Bolts and lugs stand up through the skin where the wing joins the body. A two-part teardrop fairing covers them, and this is its rear half.

Measure sideways from the joint line and aft from the nose. The front half ends at 1,456 aft, 118 mm wide and 81 mm high over the skin; match it there. The wing's trailing edge is at 2,098.

Lugs stand at 1,528 aft, 28 mm high, and at 1,801, 43 mm high. Bolt heads reach 34 mm outboard of the line, and a screw head at the rear lug reaches 33 mm inboard. M4 rivet nuts wait in both skins, 64 mm to either side at 1,490 aft and 61 mm at 1,640. A parachute strap 2 mm thick lies on the skin and comes in from inboard between 1,690 and 1,785 aft. It ends at the rear lug, bolted on by that inboard screw. When the parachute opens, the strap stays on the lug and has to pull free of the fairing.

Expect 3 kPa of air pressure. The fairing comes off at every wing change. One a year.

The fairing must clear the lugs, lie on two differently sloping skins and come off easily. A printed PA12 shell does all three without a tool. The wall is 2.5 mm.

The rear lug decides the width. There the shell is still about 96 mm wide outside, which clears the screw head inboard by some 6 mm. Behind the lug it tapers to a 12 mm wide end at 2,054 aft, ahead of the trailing edge.

Four tabs, 18 mm wide and standing 5 mm over the skin, take the M4 screws outside the teardrop, where a driver reaches them. Under the inboard edge I leave a gap 116 mm long and 3.5 mm high, so the strap is not pinched.

The gap alone does not let the strap pull free. It is bolted to the lug inside, so the parachute lifts it against the inboard wall, which is closed from the gap up to the crown, some 85 mm over the skin. Weakening the wall over the gap is not enough, because the gap ends at 1,786 and the lug is at 1,801. The whole half breaks away instead: its four M4 screws are nylon, not steel. Steel ones fit the same holes and could trap the strap, so a label beside the tabs says "nylon screws only". New ones go in at every wing change.

A nylon M4 breaks at about 0.5 kN. The strap lifts the wall some 270 mm behind the front edge, and the screws sit 34 and 184 mm behind it, so 2 × 0.5 × (34 + 184) / 270 = 0.8 kN tips the fairing off. With 184 kg on four straps, an opening at 3 g pulls about 1.4 kN on each. Lifting, 3 kPa on about 0.05 m² gives 150 N, which puts only about 0.1 kN on each rear screw. A pull test on a spare has to show that the strap tears the fairing off.

Sideways, 3 kPa on about 0.04 m² gives 120 N, little for four screws. The last 414 mm has no screw and relies on the shell's own stiffness, which I would watch in flight.

The model, in CadQuery:

```python
"""Left upper fairing tail. x runs out along the left wing from the aircraft's centreline, with the joint line at x = 485;
y runs aft from the nose, and z up. The screws are nylon, so that the parachute's strap tears the fairing off."""

import math
import cadquery as cq

BOND = 0.15
CLEAR = 4.5

SWEEP = 32
CHORD = 610
TAN, COS = math.tan(math.radians(SWEEP)), math.cos(math.radians(SWEEP))
APEX_Y = 210  # where the leading edges would meet
JOINT_X = 485
KINK_X = 1260
WING_Z = 62
KINK_Y = APEX_Y + TAN * KINK_X
EDGE_HALF = 1.5  # half the thickness of a trailing edge
BODY_LENGTH, TAIL_SWEEP, TAIL_ROUND = 2286, 22, 20
NOSE_SLOPE, NOSE_ROUND, GLOVE_BLEND = 2.1, 160, 30
BODY_ROWS = [  # x, height, y of the crest, fullness ahead of it, hollowness behind it
    (0, 188, 1050, 2.3, 1.7), (120, 184, 1060, 2.4, 1.8), (240, 167, 1080, 2.5, 2.0), (360, 141, 1105, 2.4, 2.2),
    (485, 122, 1130, 2.4, 2.5), (600, 114, 1150, 2.4, 2.7),
]
STRAP_T = 2
FAIRING_WALL, FAIRING_TAB_D, FAIRING_TAB_H = 2.5, 18, 5
FAIRING_ROWS = [  # y, half width, height over the skin
    (858, 12, 8), (885, 40, 34), (945, 56, 58), (1100, 60, 63), (1300, 60, 72), (1560, 57, 86), (1800, 48, 84), (1950, 26, 58),
    (2054, 6, 14),
]
FAIRING_SCREW_Y = (1490, 1640)
NORMAL_CHORD = CHORD * COS
SKIN_FRONT = 70
SKIN_REAR = 385
SKIN_REAR_H = 15.5
CREST_N = 195
CREST_H = 32
SKIN_R = ((SKIN_REAR - CREST_N) ** 2 + (CREST_H - SKIN_REAR_H) ** 2) / (2 * (CREST_H - SKIN_REAR_H))


def blend(rows, x):
    """The values of a table at x, on a smooth curve through its rows."""
    k = max([0, *(i for i in range(len(rows) - 1) if rows[i][0] <= x)])
    a, b, c, d = rows[max(k - 1, 0)], rows[k], rows[k + 1], rows[min(k + 2, len(rows) - 1)]
    step = c[0] - b[0]
    t = (x - b[0]) / step
    return [(1 + 2 * t) * (1 - t) ** 2 * b[i] + t * t * (3 - 2 * t) * c[i]
            + step * t * (1 - t) * ((1 - t) * (c[i] - a[i]) / (c[0] - a[0]) - t * (d[i] - b[i]) / (d[0] - b[0])) for i in range(1, len(b))]


def body_edges(x):
    """Leading and trailing edge of the centrebody: the forebody runs into the wing's glove."""
    forebody, glove = math.hypot(NOSE_SLOPE * x, NOSE_ROUND) - NOSE_ROUND, APEX_Y + TAN * math.hypot(x, TAIL_ROUND)
    tail = BODY_LENGTH - math.tan(math.radians(TAIL_SWEEP)) * (math.hypot(x, TAIL_ROUND) - TAIL_ROUND)
    return (forebody + glove - math.hypot(forebody - glove, GLOVE_BLEND)) / 2, tail


def body_zone(x, s):
    """y and z of the centrebody at the fraction s of its chord."""
    front, rear = body_edges(x)
    rows = BODY_ROWS
    height, crest, full, hollow = blend([(-rows[1][0], *rows[1][1:]), *rows], abs(x))
    y = front + s * (rear - front)
    if y < crest:
        return y, height * math.sqrt(max(1 - ((crest - y) / (crest - front)) ** full, 0))
    v = (y - crest) / (rear - crest)
    return y, height * (1 - hollow * v ** 2 + (hollow - 1) * v ** 3) + EDGE_HALF * v ** 2


def aerofoil(n):
    """Height of the outer wing's section: a round nose, the arc of the skin, and a wedge."""
    if n > SKIN_REAR:
        return SKIN_REAR_H + (EDGE_HALF - SKIN_REAR_H) * (n - SKIN_REAR) / (NORMAL_CHORD - SKIN_REAR)
    if n >= SKIN_FRONT:
        return CREST_H - SKIN_R + math.sqrt(SKIN_R ** 2 - (n - CREST_N) ** 2)
    height, rise, k = aerofoil(SKIN_FRONT), SKIN_FRONT * (CREST_N - SKIN_FRONT) / SKIN_R, max(n, 0) / SKIN_FRONT
    return 2 * (height - rise) * math.sqrt(k) + (2 * rise - height) * k


def panel_zone(x, s):
    """y and z of the inner wing, ruled from the body's side to the kink."""
    k = (abs(x) - JOINT_X) / (KINK_X - JOINT_X)
    root, kink = body_zone(JOINT_X, s), (KINK_Y + s * CHORD, WING_Z + aerofoil(s * NORMAL_CHORD))
    return tuple(a + k * (b - a) for a, b in zip(root, kink))


def skin(x, y, zone=None):
    """z of the skin over a point of the plan, and its outward normal."""
    zone = zone or (body_zone if abs(x) <= JOINT_X else panel_zone)

    def height(x, y):
        front, rear = zone(x, 0)[0], zone(x, 1)[0]
        return zone(x, (y - front) / (rear - front))[1]

    normal = cq.Vector(height(x - 0.5, y) - height(x + 0.5, y), height(x, y - 0.5) - height(x, y + 0.5), 1)
    return height(x, y), normal.normalized()


def skin_z(x, y, depth=0, zone=None):
    z, normal = skin(x, y, zone)
    return z - depth / normal.z


def curve(points):
    return cq.Edge.makeSpline([cq.Vector(*p) for p in points], parameters=list(range(len(points))))


def line(start, end):
    return cq.Edge.makeLine(cq.Vector(*start), cq.Vector(*end))


def layer(x0, x1, y0, y1, outer, inner, zone=None):
    """What lies between two depths under the skin, over a rectangle of the plan."""
    sections = []
    for x in steps(x0, x1, max(round((x1 - x0) / 14), 3)):
        high, low = ([(x, y, skin_z(x, y, depth, zone)) for y in steps(y0, y1, max(round((y1 - y0) / 45), 6))]
                     for depth in (outer, inner))
        sections.append(cq.Wire.assembleEdges([curve(high), line(high[-1], low[-1]), curve(low[::-1]), line(low[0], high[0])]))
    return cq.Solid.makeLoft(sections)


def steps(start, end, count):
    return [start + (end - start) * k / count for k in range(count + 1)]


def fairing_loft(wall):
    rows = FAIRING_ROWS
    start, end = rows[0][0] + 4 * wall, rows[-1][0] - 4 * wall
    sections = []
    for t in steps(0, 1, 30):
        y = start + (end - start) * (t - 0.12 * math.sin(2 * math.pi * t))
        half, height = (size - wall for size in blend(rows, y))
        base = skin_z(JOINT_X, y, 6)
        points = [cq.Vector(JOINT_X + half * math.sin(a), y, base - (height + 6) * math.cos(a)) for a in steps(0, 2 * math.pi, 12)[:-1]]
        sections.append(cq.Wire.assembleEdges([cq.Edge.makeSpline(points, periodic=True, parameters=list(range(13)))]))
    return cq.Solid.makeLoft(sections)


def fairing():
    """The teardrop over the left wing joint, with a tab for each screw."""
    start, end = FAIRING_ROWS[0][0] - 10, FAIRING_ROWS[-1][0] + 10
    part = cq.Workplane(obj=fairing_loft(0))
    screws = []
    for y in FAIRING_SCREW_Y:
        for side in (-1, 1):
            x = JOINT_X + side * round(blend(FAIRING_ROWS, y)[0] + 6)
            z = skin_z(x, y) + FAIRING_TAB_H
            screws.append((x, y, z))
            tab = cq.Workplane("XY", origin=(x - side * 10, y, z)).slot2D(20 + FAIRING_TAB_D, FAIRING_TAB_D).extrude(-14)
            part = part.union(tab)
    part = (
        part.cut(fairing_loft(FAIRING_WALL))
        .cut(layer(JOINT_X - 90, JOINT_X + 0.5, start, end, -0.1, 150, body_zone))
        .cut(layer(JOINT_X - 0.5, JOINT_X + 90, start, end, -0.1, 150, panel_zone))
    )
    for x, y, z in screws:
        part = part.cut(cq.Workplane("XY", origin=(x, y, z + 1)).circle(CLEAR / 2).extrude(-17))
    # the straps come in under the inboard edge
    return part.cut(layer(JOINT_X - 75, JOINT_X - 20, 1670, 1786, -STRAP_T - 1.5, 5))


middle = (FAIRING_ROWS[0][0] + FAIRING_ROWS[-1][0]) / 2
aft = cq.Workplane("XZ", origin=(JOINT_X, middle + BOND, 0)).rect(400, 800).extrude(-1000)

result = fairing().intersect(aft)
```
